- Holds three motor gearboxes in a robot's elbow and keeps the grease round their gears.
- Datum: the bulkhead's rear face, on the forearm's axis; distances run rearward.
- Wheels on that axis: 132, 123 and 69 mm over the tips, teeth at 7.5–15.5, 21.5–29.5 and 35.5–43.5. The last shaft ends at 48.5.
- Gearboxes: 88.5 to the right, 84 to the left, 57 above, in that order. Each has a body 78 across, a 59.95 pilot 3 high, four M6 threads on a 70 circle, and a pinion 51 over the tips, whose 11 mm teeth start 38 ahead of its face.
- Bulkhead: a seat 162 wide and 146 high, round a 134 bore that the forearm's 133.8 spigot fills and passes by 3 rearward; M6 threads at ±72 across, ±56 up; two 6 mm dowels, one 54 to the right and 60 up, the other diagonally opposite.
- Each gearbox and motor weighs 5.4 kg; tooth force up to 1.2 kN. Centres can't be adjusted, and backlash is 0.12.
- Room: 150 to the right, 136 to the left, 100 above and below.
- Quantity: 300 a year.

Fixed centres and 0.12 mm of backlash call for accurate bores. I mill the case from 6061-T6 flat bar: no pattern, no draft, and the rear bores are cut in one setting. The dowel holes that place the case on the wheels' axis are in the front face, so the rear setting must take its zero from them: 0.12 mm of backlash takes up only 0.16 mm of error in the centres.

The three wheels lie 14 mm apart along the axis, so the rear face is stepped at 44, 58 and 72 mm. All three gearboxes can then have the same pinion at the same reach. Each seat is 60 mm across, with a 54 mm pocket that leaves 1.5 mm round the pinion.

The wheels run in a 137 mm bore that opens toward the bulkhead, then in a 74 mm one. The pinion pockets are blind toward the front, so the bulkhead itself closes the case. The gearbox screws go in from the front and grip 12 mm. The outline is a band drawn round gears and screws, which trims the solid corners. Two drilled ports let grease in and out.

The part in CadQuery (millimetres):

```python
"""Gear case. The origin is the brief's datum; z runs rearward, x to the left and y down. J4, J5 and J6 are the three wheels, from the bulkhead on."""

import math
import cadquery as cq

LEAD = 0.5                                 # lead-in chamfer
PITCH, CORE = 0.907, 8.8                   # of the G1/8 thread
G1_8 = 9.7
GREASE_WAY, PORT_DEPTH = 7, 10             # the drilled way behind a grease port, and the port's thread
DOWEL = 6
CLEAR, COUNTERBORE = 6.6, 11               # for M6 screws


def way(a, b):
    """The direction, from both centres, of the points where a taut band leaves circle a and meets circle b."""
    return math.atan2(b[1] - a[1], b[0] - a[0]) - math.acos((a[2] - b[2]) / math.dist(a[:2], b[:2]))


def spot(c, angle):
    return c[0] + c[2] * math.cos(angle), c[1] + c[2] * math.sin(angle)


def belt(circles):
    """The outline that a taut band takes round circles (x, y, r), listed anticlockwise."""
    following = circles[1:] + circles[:1]
    ways = [way(a, b) for a, b in zip(circles, following)]
    outline = cq.Workplane("XY").moveTo(*spot(circles[0], ways[-1]))
    for k, c in enumerate(circles):
        a, b = ways[k - 1], ways[k]
        middle = a + (b - a) % (2 * math.pi) / 2
        outline = outline.threePointArc(spot(c, middle), spot(c, b)).lineTo(*spot(following[k], b))
    return outline.close()


CASE_SCREWS = [(-72, -56), (-72, 56), (72, -56), (72, 56)]
CASE_DOWELS = [(-54, -60), (54, 60)]
MODULE, PINION_TEETH, WHEEL_TEETH = 1.5, 32, (86, 80, 44)
PINION_TOWARD, CASE_HIGH = (180, 0, -90), (44, 58, 72)                              # J4, J5, J6
CASE_STEPS, CASE_WALL, CASE_GRIP = (-45, 42), 12, 30
WHEEL_ROOM, PINION_ROOM = ((137, 31.5), (74, 19)), (54, 41)                         # the pinions' pockets are blind, so the bulkhead closes the case
GEARHEAD_PILOT, PILOT_DEPTH, GEARHEAD_RING = 60, 3.5, 70
GEARHEADS = [spot((0, 0, MODULE * (teeth + PINION_TEETH) / 2), math.radians(angle))
             for teeth, angle in zip(WHEEL_TEETH, PINION_TOWARD)]

j4, j5, j6 = GEARHEADS
a, b, c, d = CASE_SCREWS
CASE_OUTLINE = [(*j5, 44), (*d, 12), (0, 0, 76), (*b, 12), (*j4, 44), (*a, 12), (*j6, 41), (*c, 12)]


def case_port(a, b):
    """The middle of a flat on the case's outline."""
    angle = way(a, b)
    (x0, y0), (x1, y1) = spot(a, angle), spot(b, angle)
    return cq.Plane(origin=((x0 + x1) / 2, (y0 + y1) / 2, 21), xDir=(0, 0, 1),
                    normal=(math.cos(angle), math.sin(angle), 0))


CASE_PORTS = [case_port(*CASE_OUTLINE[6:8]), case_port(*CASE_OUTLINE[1:3])]         # grease goes in at the top, and comes out below

case = belt(CASE_OUTLINE).extrude(CASE_HIGH[2])

# the steps of the rear face
case = case.cut(
    cq.Workplane("XY", origin=(-135, -100, CASE_HIGH[0]))
    .box(CASE_STEPS[0] + 135, 190, CASE_HIGH[2] - CASE_HIGH[0], centered=False)
)
case = case.cut(
    cq.Workplane("XY", origin=(CASE_STEPS[1], -100, CASE_HIGH[1]))
    .box(130 - CASE_STEPS[1], 190, CASE_HIGH[2] - CASE_HIGH[1], centered=False)
)

# the wheels' room, from the front
(wide, deep), (narrow, deeper) = WHEEL_ROOM
case = case.cut(cq.Workplane("XY").circle(wide / 2).extrude(deep))
case = case.cut(cq.Workplane("XY").workplane(offset=deep).circle(narrow / 2).extrude(deeper))

# the gearheads' pilots, pinion pockets and screws
pilot, (room, room_depth) = GEARHEAD_PILOT / 2, PINION_ROOM
for (x, y), high in zip(GEARHEADS, CASE_HIGH):
    pocket = (
        cq.Workplane("XZ", origin=(x, y, high))
        .polyline([(0, 0), (pilot + LEAD, 0), (pilot, -LEAD), (pilot, -PILOT_DEPTH),
                   (room / 2, -PILOT_DEPTH), (room / 2, -room_depth), (0, -room_depth)])
        .close()
        .revolve(360, (0, 0), (0, 1))
    )
    screws = cq.Workplane("XY", origin=(x, y, 0)).polarArray(GEARHEAD_RING / 2, 45, 360, 4)
    case = (
        case.cut(pocket)
        .cut(screws.circle(CLEAR / 2).extrude(high))
        .cut(screws.circle(COUNTERBORE / 2).extrude(high - CASE_WALL))
    )

# the case's own screws and dowels
case = case.cut(cq.Workplane("XY").pushPoints(CASE_SCREWS).circle(CLEAR / 2).extrude(CASE_HIGH[2]))
case = case.cut(
    cq.Workplane("XY").workplane(offset=CASE_GRIP)
    .pushPoints(CASE_SCREWS).circle(COUNTERBORE / 2).extrude(CASE_HIGH[2] - CASE_GRIP)
)
case = case.cut(cq.Workplane("XY").pushPoints(CASE_DOWELS).circle((DOWEL + 0.02) / 2).extrude(12))

# the grease ports
for port, depth in zip(CASE_PORTS, (28, 19)):
    case = (
        case.cut(cq.Workplane(port).circle(GREASE_WAY / 2).extrude(-depth))
        .cut(cq.Workplane(port).circle(CORE / 2).extrude(-(PORT_DEPTH + 2 * PITCH)))
        .cut(cq.Workplane(port).circle(G1_8 / 2).extrude(-PORT_DEPTH))
    )

result = case
```
